This piston drives the wedge of a pneumatic gripper through a 10 mm stroke, at up to 8 bar: 1,272 N pushing up and 1,182 N pulling down. It runs in a 45 mm bore but is guided only by an 11.95 mm steel stem, whose lower end has an M6 thread. Measured from the face on which the piston rests at the bottom, the stem ends at 5 mm. The cylinder's roof is at 24.5 mm, and a bush 21 mm across hangs from it down to 17.5 mm; the piston must stop on that bush. Below, the rest face lies in a 19 mm recess 2.5 mm deep, then comes a 37 mm recess up to 6 mm. Yearly need: 1,500.

Height is short, so the piston is a cup that passes over the bush. The cup is 22 mm wide, and its floor at 7.5 mm meets the bush after exactly 10 mm. The rim's top is then still 1 mm below the roof.

It is turned from 7075-T6 and anodised. Rim, seal groove, cup and stem seat are cut in one chucking, so they run true to each other. The rim is 44.6 mm, 0.2 mm off the bore all round: the stem guides it and only the O-ring touches. The groove floor of 40.8 mm squeezes a 2.5 mm cord by 16 percent.

The stem sits 2.5 mm deep in the cup's floor, over a small face seal. An M6 countersunk screw from below holds it, at 1,182 / 20.1 = 59 MPa. The 18 mm hub and 28 mm step follow the recesses below.

CAD program (CadQuery, mm):

```python
"""Piston."""

import cadquery as cq

STROKE = 10
LEAD_IN, EDGE = 0.5, 0.3
BORE_D, ROOF_Z, STEM_D = 45, 28, 12
FACE_SEAL_DEPTH = 0.8
PISTON_Z = 3.5
BUSH_HEAD_D = 21
BUSH_HEAD_H = 7
BUSH_Z = ROOF_Z - BUSH_HEAD_H
PISTON_D, HUB_D, HUB_H, DISC_Z, DISC_T = BORE_D - 0.4, 18, 3, 7, 6.5
PISTON_H = DISC_Z + DISC_T
CUP_D, CUP_BORE, CUP_FLOOR = 28, BUSH_HEAD_D + 1, BUSH_Z - STROKE - PISTON_Z
PISTON_GROOVE_D, PISTON_GROOVE_W = 40.8, 3.2
PISTON_SEAL_Z = DISC_Z + DISC_T / 2
M6_CLEAR = 6.6
PISTON_HOLE_MOUTH = 14  # for ISO 10642 M6
STEM_SEAT_DEPTH = 2.5
SEAT_SEAL_ROOM_D, SEAT_SEAL_ROOM_DEPTH = 9.1, STEM_SEAT_DEPTH + FACE_SEAL_DEPTH

rim, hub, cup, root = PISTON_D / 2, HUB_D / 2, CUP_D / 2, PISTON_GROOVE_D / 2
low, high = PISTON_SEAL_Z - PISTON_GROOVE_W / 2, PISTON_SEAL_Z + PISTON_GROOVE_W / 2
outline = [(0, 0), (hub - EDGE, 0), (hub, EDGE), (hub, HUB_H), (cup, HUB_H), (cup, DISC_Z), (rim - LEAD_IN, DISC_Z), (rim, DISC_Z + LEAD_IN),
           (rim, low), (root, low), (root, high), (rim, high), (rim, PISTON_H - LEAD_IN), (rim - LEAD_IN, PISTON_H),
           (CUP_BORE / 2 + EDGE, PISTON_H), (CUP_BORE / 2, PISTON_H - EDGE), (CUP_BORE / 2, CUP_FLOOR), (0, CUP_FLOOR)]
piston = cq.Workplane("XZ").polyline(outline).close().revolve(360, (0, 0, 0), (0, 1, 0))

# Stem seat, with the room for its face seal below
cup_floor = cq.Workplane("XY", origin=(0, 0, CUP_FLOOR))
seat_mouth = cq.selectors.BoxSelector(
    (-STEM_D / 2 - EDGE, -STEM_D / 2 - EDGE, CUP_FLOOR - 0.1),
    (STEM_D / 2 + EDGE, STEM_D / 2 + EDGE, CUP_FLOOR + 0.1),
    boundingbox=True,
)
piston = (
    piston.copyWorkplane(cup_floor).circle(STEM_D / 2).cutBlind(-STEM_SEAT_DEPTH)
    .edges(seat_mouth).chamfer(EDGE)
    .copyWorkplane(cup_floor).circle(SEAT_SEAL_ROOM_D / 2).cutBlind(-SEAT_SEAL_ROOM_DEPTH)
)

# Screw hole, countersunk from below
piston = piston.faces("<Z").workplane(origin=(0, 0, 0)).cskHole(M6_CLEAR, PISTON_HOLE_MOUTH, 90)

result = piston
```
